This cover closes the lower right flank of a floor-cleaning robot, over the battery. A drain hose is already clamped in place when the cover goes on from the side.

Datum: floor at mid-length; x left (so this side is negative), y rear, z up, in mm.

- Frame face: x −212. M4 threads at (y, z) −157/370, −157/425, −157/505, 276/370, 276/505.
- Joints with other covers: z 534 above; y −176 in front; x −156.5 round the back. Below, the joint rises from (y, z) −176/242 through −90/285 to 10/330, then runs level to the rear.
- Hose: 36 diameter, at y 160. It comes down at x −253.5 to z 470, then bends inward on a 35 mm radius.
- Outer limit: x −275.
- Wet floors, cleaning agents, knocks.
- Yearly need: 2,000.

The hose decides this shape. It cannot be threaded through a closed hole once it is clamped, so the cover has a notch that is open at its top edge. The notch is 41 mm wide, 2.5 mm clear on each side of the hose, and reaches down to z 413, below the bend. A groove in the outer skin gives the hose room to lie in.

PC-ABS, injection moulded at 3 mm, suits the knocks and the double curve. Five drafted wells bring the cover's floor to the frame face and sink the M4 heads below the skin.

The holes have to give along y. The front and rear screws lie 433 mm apart, and a moulding scatters by about 0.2%, here 0.9 mm either way. M4 in plain 4.5 mm holes would take up 0.25 mm at each end, 0.5 mm in all either way, and some covers would not go on. So the front three holes are 4.8 mm and the rear two are slots of 4.8 x 5.6 mm, long way along y, which take up 0.4 + 0.8 = 1.2 mm.

The wells are 10.5 mm wide at the floor, so that the 7.6 mm heads can shift too. They need 9.2 mm of flat floor at the slots and 8.4 mm at the round holes; the 0.5 mm corner leaves 9.5 mm, where a 9 mm well would leave only 8 mm. The room comes out of the wells' side walls, which are 2.3 mm thick; the floors keep 3 mm.

The edges stand back 0.5 mm from the joint lines. Inside corners have a 2 mm radius, reduced to 0.5 mm on the well floors so that the heads sit flat. A band 5 mm deep runs along the upper part.

The part in CadQuery (millimetres):

```python
"""Lower side right. Its notch lies behind the drain hose, and lets it go on once the hose is clamped."""

import math
import cadquery as cq

WALL = 3
SEAM = 0.5  # each cover stands this far back from a seam's line
DRAFT = math.tan(math.radians(1.5))
CORNER, WELL_CORNER = 2, 0.5  # inside corners of the mouldings; the floor of a screw's well, beside its head
COVER_HOLE, COVER_SLOT = 4.8, 5.6  # for M4; the cover's length scatters by 0.9, so the rear holes are drawn out to this length along y
SIDE_WELL = 10.5  # at its floor, where the head shifts with its hole
TAIL = 340
SKIN_ROWS = [
    (30, -335, 215, -300, 268, -225, 274, TAIL), (130, -334, 214, -299, 267, -222, 274, TAIL), (210, -321, 190, -294, 259, -198, 272, TAIL),
    (258, -317, 176, -293, 253, -188, 269, TAIL), (335, -311, 160, -291, 243, -188, 261, TAIL), (450, -302, 163, -281, 238, -188, 255, 338),
    (600, -288, 169, -267, 235, -188, 246, 335), (735, -274, 173, -253, 233, -187, 238, 332), (820, -260, 175, -241, 229, -181, 232, 328),
    (850, -247, 175, -229, 223, -166, 228, 324), (870, -228, 174, -212, 216, -146, 222, 318), (885, -202, 168, -189, 200, -126, 204, 309),
    (896, -166, 156, -156, 176, -100, 179, 296), (904, -118, 130, -112, 146, -70, 148, 272),
]
SPINE_HALF = 156.5  # seam between the middle covers and the side covers
SHELL_BACK = -176  # seam behind the front shell
SIDE_SEAM_Z, SKIRT_TOP = 534, 330
BAND_Z, BAND_BACK, BAND_DEPTH, SIDE_LEAN = (450, 610), 70, 5, 0.06  # sunk band on each side
HOSE_Y = 160
HOSE_FOOT = (-253.5, 470)
HOSE_GROOVE = 24
HOSE_CAP = (30, 261)
FLANGE_X = 212
SIDE_SCREWS = [(-157, 370), (-157, 425), (-157, 505), (276, 370), (276, 505)]  # y, z
UP = cq.Vector(0, 0, 1)
RIGHT = cq.Vector(-1, 0, 0)


def set_back(corners, gap):
    """The corners, counterclockwise, with the sides between them moved inward by gap."""
    points = [cq.Vector(*c) for c in corners]
    out = []
    for before, at, after in zip(points[-1:] + points[:-1], points, points[1:] + points[:1]):
        come, go = (at - before).normalized(), (after - at).normalized()
        out.append(at + UP.cross(come + go) * (gap / (1 + come.dot(go))))
    return out


def tapered(plane, u0, u1, v0, v1, radius, depth, slope, grow=0.0):
    """From the rounded rectangle on the plane, widening by slope over depth."""
    wires = []
    for d in (0, depth):
        g = grow + slope * d
        a, b, c, e, r = u0 - g, u1 + g, v0 - g, v1 + g, radius + g
        wires.append(
            cq.Workplane(plane).workplane(offset=d)
            .moveTo(a + r, c)
            .lineTo(b - r, c).tangentArcPoint((b, c + r), relative=False)
            .lineTo(b, e - r).tangentArcPoint((b - r, e), relative=False)
            .lineTo(a + r, e).tangentArcPoint((a, e - r), relative=False)
            .lineTo(a, c + r).tangentArcPoint((a + r, c), relative=False)
            .close().val()
        )
    return cq.Solid.makeLoft(wires, True)


def peg(at, way, d, length, slope):
    """A drafted round plug, lofted so that it cuts cleanly into lofted faces."""
    rings = [
        cq.Wire.assembleEdges([cq.Edge.makeCircle(d / 2 + slope * t, at + way * t, way, a, a + 120) for a in (10, 130, 250)])
        for t in (0, length / 2, length)
    ]
    return cq.Solid.makeLoft(rings)


def well(seat, way, inset, d=10, length=90):
    """Room for a screw's head in a cover whose floor, WALL thick, lies on the seat; way points outward."""
    return peg(cq.Vector(*seat) + way * max(0, WALL - inset), way, d + 2 * inset, length, DRAFT)


def inside_corners(body, least=40):
    """The notches at which two faces turn by so many degrees or more."""
    corners = []
    for solid in body.solids().vals():
        for edge in solid.Edges():
            faces = edge.ancestors(solid, "Face").Faces()
            if len(faces) != 2:
                continue
            at = edge.positionAt(0.5)
            a, b = (face.normalAt(at).normalized() for face in faces)
            # beside a notch there is material, beside a ridge there is none
            if math.degrees(a.getAngle(b)) > least and solid.isInside(at + (a - b) * 0.05):
                corners.append(edge)
    return corners


def smooth_rows(rows, count):
    """Rows at even steps, on curves that pass through the given ones and never overshoot them."""
    steps = [math.hypot(b[0] - a[0], max(abs(v - u) for u, v in zip(a[1:], b[1:]))) for a, b in zip(rows, rows[1:])]
    rates = [[(v - u) / h for u, v in zip(a, b)] for a, b, h in zip(rows, rows[1:], steps)]
    slopes = [rates[0], *([2 * p * q / (p + q) if p * q > 0 else 0 for p, q in zip(a, b)] for a, b in zip(rates, rates[1:])), rates[-1]]
    out = []
    for i in range(count):
        s, k = i * sum(steps) / (count - 1), 0
        while k < len(steps) - 1 and s > steps[k]:
            s, k = s - steps[k], k + 1
        t, h = s / steps[k], steps[k]
        out.append([(1 + 2 * t) * (1 - t) ** 2 * a + t * (1 - t) ** 2 * h * p + t * t * (3 - 2 * t) * b + t * t * (t - 1) * h * q
                    for a, b, p, q in zip(rows[k], rows[k + 1], slopes[k], slopes[k + 1])])
    return out


def plan_poles(row):
    """Control polygon of half a plan section, from the middle of the front to the middle of the back."""
    _, front, crease_x, crease_y, cheek_x, cheek_y, half, back = row
    return [cq.Vector(*p) for p in (
        (0, 2 * front - crease_y), (crease_x, crease_y), (0.35 * crease_x + 0.65 * cheek_x, 0.52 * crease_y + 0.48 * cheek_y), (cheek_x, cheek_y),
        (half - 0.2, cheek_y + 30), (half, cheek_y + 85), (half, back - 75), (half - 0.2, back - 30), (half - 16, back - 10), (half - 70, back - 6), (0, back + 6))]


def moved_in(poles, depths):
    """The control polygon with each leg moved inward by its depth; the ends stay on the middle plane."""
    normals = [UP.cross(b - a).normalized() for a, b in zip(poles, poles[1:])]
    out = [poles[0] + cq.Vector(0, depths[0] / normals[0].y, 0)]
    for pole, m, n, d, e in zip(poles[1:], normals, normals[1:], depths, depths[1:]):
        out.append(pole + (m + n) * ((d + e) / 2 / (1 + m.dot(n))))
    return [*out, poles[-1] + cq.Vector(0, depths[-1] / normals[-1].y, 0)]


def skin(inset):
    rows, wires = smooth_rows(SKIN_ROWS, 30), []
    for k, row in enumerate(rows):
        below, above = rows[max(k - 1, 0)], rows[min(k + 1, len(rows) - 1)]
        poles, low, high = plan_poles(row), plan_poles(below), plan_poles(above)
        leans = [UP.cross(poles[i + 1] - poles[i]).normalized().dot(high[i] + high[i + 1] - low[i] - low[i + 1]) / 2 / (above[0] - below[0])
                 for i in range(len(poles) - 1)]
        drop = math.sin(math.atan(leans[5])) if k else 2
        p = [v + cq.Vector(0, 0, row[0] - inset * drop) for v in moved_in(poles, [inset * (math.hypot(1, s) - s * drop) for s in leans])]
        m = [cq.Vector(-v.x, v.y, v.z) for v in p]
        runs = [[m[1], p[0], p[1]], p[1:4], p[3:6], p[5:7], p[6:10], [p[9], p[10], m[9]], m[9:5:-1], m[6:4:-1], m[5:2:-1], m[3:0:-1]]
        wires.append(cq.Wire.assembleEdges([cq.Edge.makeBezier(run) if len(run) > 2 else cq.Edge.makeLine(*run) for run in runs]))
    return cq.Solid.makeLoft(wires)


def flank(z, x):
    """A plane through (x, z) on the right that leans in as the side covers do; its normal points outward, its y upward."""
    return cq.Plane(origin=(-x, 0, z), xDir=(0, -1, 0), normal=(-1, 0, SIDE_LEAN))


def side_form(inset):
    low, high = BAND_Z
    half = (
        cq.Workplane("XY")
        .box(170 + inset, 660 + inset, 897 + inset / 2, centered=False)
        .translate((-300, -300 - inset, 33 - inset / 2))
    )
    band = tapered(flank(low, 255 - BAND_DEPTH - inset), -BAND_BACK, 230, 7, high - low - 4, 20, 20, 1, 0.41 * inset)
    wells = [well((-FLANGE_X, y, z), RIGHT, inset, SIDE_WELL - inset / 2) for y, z in SIDE_SCREWS]  # their side walls are 2.3 thick
    groove = tapered(
        flank(HOSE_FOOT[1], -HOSE_FOOT[0] - HOSE_GROOVE - inset),
        -HOSE_Y - HOSE_GROOVE, -HOSE_Y + HOSE_GROOVE, -62, HOSE_CAP[1] + 14, 22, 45, 0.25, inset,
    )
    return (
        cq.Workplane(obj=skin(inset))
        .intersect(half)
        .cut(cq.Workplane(obj=band))
        .cut(cq.Workplane("XY").newObject(wells))
        .cut(cq.Workplane(obj=groove))
    )


LOWER_EDGE = [(SHELL_BACK, 242), (-90, SKIRT_TOP - 45), (10, SKIRT_TOP), (360, SKIRT_TOP), (360, SIDE_SEAM_Z), (SHELL_BACK, SIDE_SEAM_Z)]


def side_wall():
    wall = side_form(0).cut(side_form(WALL))
    floors = [edge for edge in inside_corners(wall) if abs(edge.Center().x + FLANGE_X + WALL) < 0.01]
    wall = wall.newObject(floors).fillet(WELL_CORNER)
    wall = wall.newObject(inside_corners(wall)).fillet(CORNER)

    seats = cq.Workplane("YZ", origin=(-(FLANGE_X - 1), 0, 0))
    holes = seats.pushPoints([(y, z) for y, z in SIDE_SCREWS if y < 0]).circle(COVER_HOLE / 2).extrude(-5)
    seats = cq.Workplane("YZ", origin=(-(FLANGE_X - 1), 0, 0))
    slots = seats.pushPoints([(y, z) for y, z in SIDE_SCREWS if y > 0]).slot2D(COVER_SLOT, COVER_HOLE).extrude(-5)
    return wall.cut(holes).cut(slots)


outline = (
    cq.Workplane("YZ", origin=(-(SPINE_HALF + SEAM), 0, 0))
    .polyline(set_back(LOWER_EDGE, SEAM)).close()
    .extrude(-150)
)

opening_foot, opening_top = HOSE_FOOT[1] - 57, SIDE_SEAM_Z + 30
opening = (
    cq.Workplane("YZ")
    .center(HOSE_Y, (opening_foot + opening_top) / 2)
    .rect(41, opening_top - opening_foot)
    .extrude(-300)
    .edges("|X").fillet(18)
)

result = side_wall().intersect(outline).cut(opening)
```
